- Seals the plunger of a carburetor's accelerator pump: tight on the way down, easy on the way up.
- Runs in a bored 16 mm aluminium well with a tapered lead-in at its top, 17 mm wide.
- Sits on a 4 mm steel stem. Below it the stem has a collar 9 mm across and 1.5 mm thick; above it lies a 9 mm washer.
- A spring presses the washer down with 5 to 14 N. The cup may slide up the stem by 6 mm when the fuel can't leave fast enough.
- Stroke 6 to 8 mm at each opening of the throttle.
- Always in petrol with up to 10% ethanol, -15 to 100 °C.
- 30,000 a year.

Pressure should tighten the seal, so I make a cup with its lip pointing down. The lip is 16.3 mm across in the 16 mm well, a light 0.15 mm of squeeze all round. The top is only 15 mm across, so only the lip rubs. On the way down the fuel spreads it, with at most 14 N / 188 mm² (the well less the stem) = 74 kPa; on the way up it can fold in.

The material is fluororubber, which stands petrol and ethanol. It is pressed in a mould parted at the end of the lip.

The body is 2 mm thick between collar and washer, and its 3.9 mm hole grips the 4 mm stem lightly, which seals there and still lets the cup slide. The hollow underneath widens from 11 to 14.2 mm, so the collar sits inside without touching the lip. The lip keeps about 1 mm of rubber at its end, and the well's lead-in guides it into place.

CAD program (CadQuery, mm):

```python
"""Pump cup."""

import cadquery as cq

profile = [(1.95, 0), (5.5, 0), (7.1, -3), (8.15, -3), (7.5, 2), (1.95, 2)]

result = cq.Workplane("XZ").polyline(profile).close().revolve(360, (0, 0, 0), (0, 1, 0))
```
